A solar panel on a toy car rides on a cranked bar, and this piece joins that bar to the chassis.

Datum: the chassis's top face, on its centreline, midway between the fixing screws; x along the car, y across, z up.

- Chassis fixings: M2 at x ±2.5, y +2.5. The chassis is 10.8 mm wide.
- Cranked bar: its flat side lies in the plane y −4.9, facing −y, and takes two M2 screws at x ±2.5, z 8. The bar is 5 mm thick and starts at z 5.1. It runs level along x here, then rises at 45° to the panel's pivot at x −37, z 22.
- Another joint's two screw tips stand 0.4 mm proud at x −7.5, y ±2.5, each with a radius of 1 mm.
- Load, with the car held: 2 N on the panel's edge, either down at y +30 or sideways at z 55.
- All holes on the 5 mm building grid, M2.
- Handled by children over eight, stored in damp cupboards.
- 50,000 a year.

The two fixing planes stand at right angles, so a folded L is enough. The 2 N pressed down sits about 35 mm from the upright and bends it with 71 N mm. In 0.6 mm sheet, 10 mm wide, that gives about 120 MPa at full width and 210 MPa across the lower row of holes. S355 steel carries this bending; the twist, from a panel that sits ahead of the angle, has to be tested. The sideways push bends that row with 104 N mm, about 310 MPa before any twist, so it has to be tested.

Both legs are 10.5 mm long, with four 2.2 mm holes each, at 3 and 8 mm from the outside of the bend. The outer row of the flat leg takes the chassis screws, clear of the bar above. The upper row of the upright takes the bar. The other holes serve rebuilding. A width of 10 mm ends 1.5 mm short of the neighbouring screw tips.

Stamping suits 50,000 a year: the strip holds the flat leg while the other is folded up. Free corners have 1 mm radii; tumbling and a coating finish the edges.

The part in CadQuery (millimetres):

```python
"""Angle. An L with its outside corner on the x axis and its legs toward +y and +z. The brief's datum lies at y 5.5 here."""

import cadquery as cq

PITCH = 5
HOLE_D = 2.2  # ISO 273 close clearance for M2
SHEET_T, BEND_R = 0.6, 0.5
BRACKET_W = 10
BRACKET_LEG = 10.5
BRACKET_HOLE = 3  # from a bend's outside to the first row of holes
BRACKET_CORNER = 1

angle = (
    cq.Workplane("YZ")
    .workplane(offset=-BRACKET_W / 2)
    .polyline(
        [
            (0, 0),
            (BRACKET_LEG, 0),
            (BRACKET_LEG, SHEET_T),
            (SHEET_T, SHEET_T),
            (SHEET_T, BRACKET_LEG),
            (0, BRACKET_LEG),
        ]
    )
    .close()
    .extrude(BRACKET_W)
    .edges("|X and <Y and <Z")
    .fillet(BEND_R + SHEET_T)
    .edges(cq.selectors.NearestToPointSelector((0, SHEET_T, SHEET_T)))
    .fillet(BEND_R)
    .edges("|Y and >Z")
    .fillet(BRACKET_CORNER)
    .edges("|Z and >Y")
    .fillet(BRACKET_CORNER)
)
for leg in ("XY", "XZ"):
    holes = (
        cq.Workplane(leg)
        .center(0, BRACKET_HOLE + PITCH / 2)
        .rarray(PITCH, PITCH, 2, 2)
        .circle(HOLE_D / 2)
        .extrude(SHEET_T, both=True)
    )
    angle = angle.cut(holes)

result = angle
```
